- One of two walls of a small robot's lifting arm. They hold the lift servo and carry the gripper. The same plate should serve on either side.
- Datum: the servo's output axis; x runs toward the gripper.
- Servo: the case is 40 x 20 mm, centred at x = 10, and passes through both walls. M2.5 screw points lie on 48.5 x 10 mm about the same centre. Ribs on its ears, 2 mm wide and 47 long, lie on the centre line against one wall.
- Gripper block: M3 threads at x = 47, y = ±5; its front is at x = 54, where other parts begin.
- The arm swings 125 degrees; behind the axis, stay within a 35 mm radius.
- Load: 0.4 N m about the axis, shared by both walls.
- Outdoors, dusty; 2,000 a year.

The servo decides the shape. Its case needs a window of 40.6 x 20.6 mm, and I want about 4 mm of metal above and below, so the plate is 29 mm high. The two strips lie 25 mm apart, and even the whole 0.4 N m puts only 16 N into them. Sheet of 2.5 mm 5052 is ample.

A slot 48 mm long and 4 high crosses the window and clears the ribs on the servo's ears. The plate is symmetrical about its centre line and flat, so turning it over gives the other side.

It runs from x = -19 to 52. The front stops 2 mm behind the block's face, so the gripper's parts seat on the block alone. The 10 mm corners keep the tail within about 20 mm of the axis. Screw holes are 2.7 mm for the servo and 3.2 for the block. The laser cuts everything, then the plate is tumbled and clear anodised.

The part in FreeCAD (millimetres):

```python
"""Side plate."""

import FreeCAD as App
import Part
from FreeCAD import Vector

ARM_SHEET = 2.5
PLATE_SPAN = (-19, 52)
PLATE_H = 29
PLATE_CORNER = 10
SERVO = (40, 20)  # standard servo case
SERVO_MID = 10
SERVO_HOLES = [(SERVO_MID + a * 24.25, b * 5) for a in (-1, 1) for b in (-1, 1)]
BLOCK_SPAN = (42.5, 54)
BLOCK_SIDE = (47, 5)


def rounded_block(x_mid, length, width, radius):
    block = Part.makeBox(length, width, ARM_SHEET, Vector(x_mid - length / 2, -width / 2, 0))
    corners = [e for e in block.Edges if abs(e.CenterOfMass.z - ARM_SHEET / 2) < 1e-6]
    return block.makeFillet(radius, corners)


plate = rounded_block(sum(PLATE_SPAN) / 2, PLATE_SPAN[1] - PLATE_SPAN[0], PLATE_H, PLATE_CORNER)

# window for a standard servo, notched for its ribs
plate = plate.cut(rounded_block(SERVO_MID, SERVO[0] + 0.6, SERVO[1] + 0.6, 0.8))
plate = plate.cut(rounded_block(SERVO_MID, SERVO[0] + 8, 4, 0.8))

for x, y in SERVO_HOLES + [(BLOCK_SPAN[0] - 2, 0)]:
    plate = plate.cut(Part.makeCylinder(1.35, ARM_SHEET, Vector(x, y, 0)))
for s in (-1, 1):
    plate = plate.cut(Part.makeCylinder(1.6, ARM_SHEET, Vector(BLOCK_SIDE[0], s * BLOCK_SIDE[1], 0)))

result = plate
Part.show(result)
```
